- Fastens a polyurethane hose, 10 mm outside and 8 inside, to a spray pump's outlet. It is done up by hand.
- Datum: the inner end of the outlet's thread; distances run outward.
- Outlet: M14 x 1.5 male thread from 0 to 6 mm, then a plain nose, 11.8 mm across, that ends in a 118° cone from 11 to 12 mm.
- Beyond the cone a smooth tail, 8.7 mm across and narrowing to 8.4, runs to 17 mm. The hose is pushed over it.
- Pressure up to 1 bar, with vibration.
- Pesticide and fertiliser, 0 to 40 °C.
- Two on each aircraft, 4,000 a year.

The tail is smooth, so the nut has to squeeze the hose onto it. Pushed over 8.7 mm, the hose grows to about 10.6 mm outside, with a wall of some 0.9 mm. The nut's lip is bored 10 mm and leaves 0.65 to 0.8 mm, so it grips all round for about 5 mm.

How far the nut goes must not depend on the user's hand. Its threaded hole is 10.3 mm deep and ends in the drill's 118° cone, which seats on the outlet's nose. The nut stops there with its end level with the tail's.

It is moulded in PA6-GF30 with a plain hole, then drilled and tapped M14 x 1.5, 7.9 mm deep. About 5.5 mm of that engages, ample for a joint that 1 bar pushes apart with only a few newtons. The body is 20 mm across, with ten ribs for wet or gloved fingers.

The part in build123d (millimetres):

```python
"""Hose nut. z runs outward from the pump's axis; the brief's datum, the inner end of the outlet's thread, lies at z = 35."""

import math
from collections import namedtuple
from build123d import *

CUT = Mode.SUBTRACT
Z = Vector(0, 0, 1)
DRAFT = 1  # degrees, on the ribs
SEAT_DRAFT = 0.6  # in the moulded hole, before it is drilled
PITCH = {3: 0.5, 4: 0.7, 5: 0.8, 6: 1, 8: 1.25, 10: 1.5}


def sin(angle):
    return math.sin(math.radians(angle))


def tan(angle):
    return math.tan(math.radians(angle))


def spot(place, *point):
    """Where a point of a placed piece lies."""
    return (place * Pos(*point)).position


def way(place, direction):
    return spot(place, *direction) - place.position


def aim(at, direction):
    """The place whose z axis stands at a point and looks in a direction."""
    return Plane(Vector(at), z_dir=Vector(direction)).location


def outline(*corners):
    """A closed sketch through corners (u, v) or (u, v, radius)."""
    if sum(a[0] * b[1] - a[1] * b[0] for a, b in zip(corners, corners[1:] + corners[:1])) < 0:
        corners = corners[::-1]
    points, runs = [Vector(c[0], c[1]) for c in corners], []
    for k, corner in enumerate(corners):
        here = points[k]
        if len(corner) == 2 or not corner[2]:
            runs.append([here])
            continue
        back, on = (points[k - 1] - here).normalized(), (points[(k + 1) % len(points)] - here).normalized()
        half, radius = back.get_angle(on) / 2, corner[2]
        runs.append([here + back * (radius / tan(half)), here + (back + on).normalized() * (radius / sin(half) - radius), here + on * (radius / tan(half))])
    edges = []
    for run, following in zip(runs, runs[1:] + runs[:1]):
        if len(run) == 3:
            edges.append(Edge.make_three_point_arc(*run))
        if (run[-1] - following[0]).length > 1e-6:
            edges.append(Edge.make_line(run[-1], following[0]))
    return Face(Wire(edges))


def rect(u0, u1, v0, v1, radius=0):
    return outline((u0, v0, radius), (u1, v0, radius), (u1, v1, radius), (u0, v1, radius))


def swept(sketch, plane, start, end, draft, mode):
    """Extrudes a sketch that lies on a plane from one height to another."""
    sketch = sketch if end > start else sketch.mirror(Plane.XZ)
    sketch = sketch if sketch.normal_at().Z > 0 else -sketch
    with BuildPart(mode=Mode.PRIVATE) as feature:
        extrude(sketch, amount=abs(end - start), dir=Z, taper=draft)
    add(plane.offset(start).location * Rot(0 if end > start else 180, 0, 0) * feature.part, mode=mode)


def along_z(sketch, z0, z1, draft=0, mode=Mode.ADD):
    """The same for a sketch in (x, y)."""
    swept(sketch, Plane.XY, z0, z1, draft, mode)


def turned(*profile, at=Location(), mode=Mode.ADD):
    """Revolves corners (radius, z) about the z axis of a place."""
    revolve(at * (Plane.XZ * outline(*profile)), Axis(at.position, way(at, Z)), mode=mode)


Bore = namedtuple("Bore", "at along d depth thread ream sink pitch", defaults=(0, False, 0, 0))


def drill_size(bore):
    if bore.ream:
        step = 0.1 if bore.d < 13 else 25.4 / 64
        return round(round((bore.d - 0.2) / step) * step, 3)
    return round(bore.d - (bore.pitch or PITCH[bore.d]), 1) if bore.thread else bore.d


def drilled(bores):
    for bore in bores:
        core = drill_size(bore) / 2 if bore.thread else bore.d / 2
        mouth = [(bore.sink / 2, -0.5), (bore.sink / 2, 0), (bore.d / 2, (bore.sink - bore.d) / 2)] if bore.sink else [(bore.d / 2, -0.5)]
        thread = [(bore.d / 2, bore.thread), (core, bore.thread)] if bore.thread else []
        turned((0, -0.5), *mouth, *thread, (core, bore.depth), (0, bore.depth + core / tan(59)), at=aim(bore.at, bore.along), mode=CUT)


OUTLET_D, OUTLET_PITCH, OUTLET_THREAD, BARB_TIP = 14, 1.5, (35, 41), 52


def ribbed_nut(bore, outside, lip, ends, seat, ribs):
    with BuildPart() as nut:
        turned((bore / 2 + (seat - ends[0]) * tan(SEAT_DRAFT), ends[0]), (outside / 2, ends[0]), (outside / 2 - 0.4, ends[1], 1), (lip / 2, ends[1]), (lip / 2 + 0.05, seat), (bore / 2, seat))
        for k in range(ribs):
            along_z(Rot(0, 0, 360 * k / ribs) * rect(outside / 2 - 1, outside / 2 + outside / 20, -outside / 28, outside / 28), ends[0], ends[1] - 1.5, DRAFT)
    return nut.part


HOSE_NUT_Z = (OUTLET_THREAD[0] + 0.5, BARB_TIP)
HOSE_NUT_BORE = Bore((0, 0, HOSE_NUT_Z[0]), Z, OUTLET_D, 10.3, 7.9, pitch=OUTLET_PITCH)


def hose_nut_moulding():
    """Its lip squeezes the 10 x 8 hose onto the pump's tail. Its floor is flat until the drill cuts the cone that seats on the outlet's nose."""
    return ribbed_nut(12, 20, 10, HOSE_NUT_Z, HOSE_NUT_Z[0] + HOSE_NUT_BORE.depth, 10)


with BuildPart() as nut:
    add(hose_nut_moulding())
    drilled([HOSE_NUT_BORE])

result = nut.part
```
